Mains power reaches a turning heater through three brass slip rings under a block of brushes. This part encloses the rings below the block. Distances are from the side plate's outer face along the ring axis, and square to that axis. The brush block and this part lean 25° from plumb about that axis, so "above" means toward the brushes.
- The rings are 36 mm across and turn at 10 rpm. Their hub ends at 56 mm, and wire loops reach to 65 mm.
- The brush block is 66 mm long and 45 wide, and sits from 20 to 38 mm above the axis. Each side has M3 threads at 8 and 58 mm, 29 mm above the axis.
- No finger may touch the live rings, even with the outer case off.
- Copper-graphite dust from the brushes must not fall on the electrics below.
- It goes on after the rings and brushes, from the outer end, and comes off for service.
- The case's end wall is 93.8 mm out.
- It must insulate and must not feed a fire.
- 400 a year.

Dust and fingers both call for a closed trough under the rings. It has to insulate and put itself out if a brush sparks, so I use 1.5 mm polycarbonate of grade V0. It is routed and bent hot, which needs no mould at 400 a year. A laser would char the edges, and char conducts.

The trough is 45 mm wide inside, so its walls lie against the brush block and four M3 screws hold them. That leaves 4.5 mm between wall and ring, and the floor is placed to leave the same below. The conductive dust collects on this floor, along its lower edge, since the trough leans 25°.

The end at the side plate stays open, so the trough slides on along the shaft after the rings and brushes. It stops 0.5 mm short of the plate. At the outer end a flap folds up from the floor. Its inner face is at 69 mm, 4 mm beyond the wire loops. The flap stands 3 mm clear of the side walls' ends, a gap far too narrow for a 12 mm test finger.

Dust is another matter. That gap leaves the floor's lower edge open at the outer end, as the 0.5 mm does at the plate, and dust that creeps along the edge can drop on the electrics. As drawn, the part misses that need. A bead of neutral-cure silicone of grade V0, 3 mm high, must cross the floor just inside each end and run 10 mm up the lower wall. It still clears the rings by 1.5 mm as the trough slides on.

The model, in build123d:

```python
"""Ring shroud. Hangs on the brush holder, covers the live tracks and catches the brushes' dust.

Origin at the side plate's outer face, in the middle of the brush block's top, 38 mm above the ring axis.
x runs outward along the axis, z from the axis toward the brushes.
"""

from math import sqrt
from build123d import *

SHEET = 1.5
CLEAR = {3: 3.4, 4: 4.5, 5: 5.5}
CARRIER_T = 13.5
ROLLER_D = 50
SQUEEZE = 0.3
ROLLER_N = CARRIER_T - SQUEEZE + ROLLER_D / 2  # height of the ring axis in the machine; it cancels out below
RING_D = 36
BRUSH_S = 5
BRUSH = (8, 5, 12)
BRUSH_L = 21.6
HOLDER_L = 66
HOLDER_W = 45
HOLDER_H = 18
HOLDER_N = ROLLER_N + BRUSH_L + sqrt(RING_D**2 - (2 * BRUSH_S + BRUSH[1]) ** 2) / 2
SHROUD_SCREW_X = (8, 58)
SHROUD_GAP = 4.5
Y = Vector(0, 1, 0)


def at(origin, z_dir, x_dir=None):
    return Plane(origin=origin, x_dir=x_dir, z_dir=z_dir).location


def folded(points, t):
    """Section of a sheet whose outer face runs clockwise through the points."""
    with BuildSketch() as section:
        with BuildLine():
            Polyline(*points)
            offset(amount=t, side=Side.RIGHT, kind=Kind.INTERSECTION)
        make_face()
        for corner in points[1:-1]:
            fillet(section.vertices().sort_by_distance(corner)[1], t)
            fillet(section.vertices().sort_by_distance(corner)[0], 2 * t)
    return section.sketch


SHROUD_FLOOR = ROLLER_N - HOLDER_N - RING_D / 2 - SHROUD_GAP - SHEET

half, end = HOLDER_W / 2 + SHEET, HOLDER_L + 3 * SHEET
with BuildPart() as shroud:
    with BuildSketch(Plane.YZ.offset(HOLDER_L)):
        add(folded([(half, -2), (half, SHROUD_FLOOR), (-half, SHROUD_FLOOR), (-half, -2)], SHEET))
    extrude(amount=0.5 - HOLDER_L)
    with BuildSketch(Plane.XZ):
        add(folded([(end, -HOLDER_H / 2), (end, SHROUD_FLOOR), (HOLDER_L, SHROUD_FLOOR)], SHEET))
    extrude(amount=half - 2 * SHEET, both=True)
    with Locations([at((x, 0, -HOLDER_H / 2), Y) for x in SHROUD_SCREW_X]):
        Hole(CLEAR[3] / 2)

result = shroud.part
```
